- Ties the two front landing legs of a drone together, so that they don't spread when it lands.
- Datum: the middle of the aircraft. The leg axes cross the brace's line 208 mm to either side; the legs are 25 mm thick and lean 11°.
- A two-piece clamp on each leg offers a 20 mm round seat, reaching to 62 mm inboard of the leg's axis. An M4 bolt crosses that seat 50 mm inboard of the leg's axis.
- A landing at 3 g pulls it with about 200 N.
- People will also grab it to lift the aircraft.
- Mud, spray mix and washing.
- 1,500 a year.

The pull is small, so knocks, lifting hands and the clamp's squeeze matter more than tension. A round tube suits all three. I take 20 mm 6061-T6 with a 1.5 mm wall: 87 mm² of metal carries 200 N at about 2 MPa, and the M4 bolt bears on the two walls at about 17 MPa.

It is sawn to 382 mm. Each end then stops 17 mm short of the leg's axis, clear of the leaning leg, yet sits 45 mm deep in its clamp. One 4.5 mm hole is drilled across each end, 158 mm from the middle. The bolts fix the length, so the legs can't creep apart through the clamps.

There are no bends, welds or end fittings. Powder coat protects the outside.

The model, in CadQuery:

```python
"""Front brace."""

from math import cos, radians, sin
import cadquery as cq

CLEAR = {3: 3.4, 4: 4.5, 5: 5.5, 6: 6.6}  # clearance holes
SPLAY, RAKE, LEG_X = 11.2, 6, 157
SKID_WALL = 1.5
BRACE_D = 20
BRACE_AT = (264, 84)
BRACE_SCREW = 50
BOTH = (1, -1)

BRACE_SHORT = 17
BRACE_HALF = [LEG_X + at * cos(radians(RAKE)) * sin(radians(SPLAY)) - BRACE_SHORT for at in BRACE_AT]
half = BRACE_HALF[0]

screws = (
    cq.Workplane("XY")
    .pushPoints([(s * (half + BRACE_SHORT - BRACE_SCREW), 0) for s in BOTH])
    .circle(CLEAR[4] / 2)
    .extrude(BRACE_D, both=True)
)

tube = (
    cq.Workplane("YZ")
    .circle(BRACE_D / 2)
    .circle(BRACE_D / 2 - SKID_WALL)
    .extrude(half, both=True)
    .cut(screws)
)

result = tube
```
